- Fixed to the side of a moving slide, it takes the end of a cable chain and a small circuit board behind it.
- Datum: slide's side face (x = 0), height of the chain's seat (z = 0); y runs backward along the slide.
- Slide: M4 threads at y 58 and 84, z 20.5.
- Chain end: rests on z 0 from y 63 to 93, with two M4 screws at x 23.5 and 61.5, y 71.5. Its cable comb reaches back to y 108.
- Board: 60 x 48 mm, with M3 holes on 52 x 40 mm. It must lie behind the comb and stand clear of the shelf.
- Below: a fixed chain shoe passes at z -5.5.
- A fitter may lean on any corner with 100 N.
- Indoors, visible when the covers are off. Quantity: 150 a year.

Only 5.5 mm is free under the chain's seat, so the shelf has to be thin there and get its height beside the slide. A 4 mm 5052 sheet, laser cut and bent once, does that: the leg rises 28 mm along the slide, and the flat passes 1.5 mm above the shoe.

The flat is 76 mm wide and runs back to y 172, which puts the board wholly behind the cable comb. The leg ends at y 92; behind it the flat starts 11 mm from the slide, clear of the bend.

The rear outer corner is the worst place for a hand. 100 N there bends the 42 mm wide strip at the bend with about 56 MPa and twists it with about 46 MPa, together near 100 MPa. The sheet yields near 190 MPa.

The chain's screws go into threads in the sheet. Pressed-in standoffs lift the board. Black powder coating finishes it.

The part in OpenSCAD (millimetres):

```openscad
// Chain shelf.

$fn = 96;
eps = 0.01;

CLEAR_4 = 4.5;
TAP_4 = 4;

function row(count, pitch, middle = 0) =
    [for (k = [0 : count - 1]) middle + pitch * (k - (count - 1) / 2)];
function sum(v, i = 0) = i == len(v) - 1 ? v[i] : v[i] + sum(v, i + 1);
function round2(x) = round(100 * x) / 100;

GUIDE_OVERALL = 13;  // miniature size 12
FOOT_Z = 141;
FOOT_T = 28;
COLUMN_Z = FOOT_Z + FOOT_T;
COLUMN_L = 430;
CAP_Z = COLUMN_Z + COLUMN_L;
CAP_T = 12;
Y_SEAT = CAP_Z + CAP_T + GUIDE_OVERALL;
Y_AXIS_X = 18.5;
SHEET_T = 4;
SHEET_R = 5;
SHEET_CORNER = 4;
CARRIAGE_W = 180;
ARM_T = 31;
SLIDE_W = 98;
LINK_P = 30.5;
LINK_H = 23;
LINKS = 30;
LOOP_START = 5;
LOOP_HINGES = 7;
CREST_START = 28;
CREST_HINGES = 3;
CHAIN_X = 110;
CHAIN_Y = -CARRIAGE_W / 2 - ARM_T - LINK_H / 2;
CHAIN_Z = 217.3;
END_SCREW = 28.7;
END_SCREWS = 38;

function share(k, start, count) =
    max(0, min(k + 1, start + count) - max(k, start));

// The angle of each hinge when Z and Y stand at these places.
function chain_turns(z = 0, y = 0) =
    let (loop = LOOP_START - (z + y) / (2 * LINK_P), crest = CREST_START - y / LINK_P)
    [for (k = [0 : LINKS])
        180 / LOOP_HINGES * share(k, loop, LOOP_HINGES)
        - 90 / CREST_HINGES * share(k, crest, CREST_HINGES)];

// The upper end's place, as [y, z].
function chain_end() =
    let (turns = chain_turns())
    [CHAIN_Y, CHAIN_Z] + LINK_P * sum([for (k = [0 : LINKS - 1])
        let (a = -90 + sum([for (i = [0 : k]) turns[i]]))
        [cos(a), sin(a)]]);

CHAIN_END = chain_end();
SHELF_Z = round2(CHAIN_END[1] - LINK_H / 2);
SHELF_Y = [50, 172];
SHELF_LEG_END = 92;
SHELF_LEG = 28;
SHELF_W = 76;
SHELF_INSET = 11;
SHELF_SCREW_Y = [58, 84];
SHELF_SCREW_Z = 10;
SHELF_X = Y_AXIS_X + SLIDE_W / 2;
BOARD_HOLES = [52, 40];
BOARD_AT = [43.5, 144];
STANDOFF_D = 4.2;

t = SHEET_T;

// The quadrant right of and above a corner, with that corner rounded.
module rounded_quadrant(corner, radius) {
    offset(r = radius) offset(delta = -radius)
        translate(corner) square(2 * SHELF_W);
}

// The section of the bent sheet.
module bent_strip() {
    intersection() {
        translate([0, -t]) square([SHELF_W, SHELF_LEG + t]);
        difference() {
            rounded_quadrant([0, -t], SHEET_R + t);
            rounded_quadrant([t, 0], SHEET_R);
        }
    }
}

module plate() {
    translate([0, 0, -t]) linear_extrude(t) hull() {
        translate([SHELF_INSET, SHELF_Y[0]])
            square([SHELF_W - SHELF_INSET, SHELF_Y[1] - SHELF_Y[0] - SHEET_CORNER]);
        for (x = [SHELF_INSET + SHEET_CORNER, SHELF_W - SHEET_CORNER])
            translate([x, SHELF_Y[1] - SHEET_CORNER]) circle(SHEET_CORNER);
    }
}

// A hole through the sheet, down from z = 0.
module drill(d) {
    translate([0, 0, -t - eps]) cylinder(d = d, h = t + 2 * eps);
}

difference() {
    union() {
        translate([0, SHELF_LEG_END, 0]) rotate([90, 0, 0])
            linear_extrude(SHELF_LEG_END - SHELF_Y[0]) bent_strip();
        plate();
    }

    for (y = SHELF_SCREW_Y)
        translate([t, y, Y_SEAT + SHELF_SCREW_Z - SHELF_Z])
            rotate([0, 90, 0]) drill(CLEAR_4);

    for (x = row(2, END_SCREWS, CHAIN_X))
        translate([x - SHELF_X, round2(CHAIN_END[0] + END_SCREW), 0]) drill(TAP_4);

    for (x = row(2, BOARD_HOLES[0]), y = row(2, BOARD_HOLES[1]))
        translate([BOARD_AT[0] + x, BOARD_AT[1] + y, 0]) drill(STANDOFF_D);
}
```
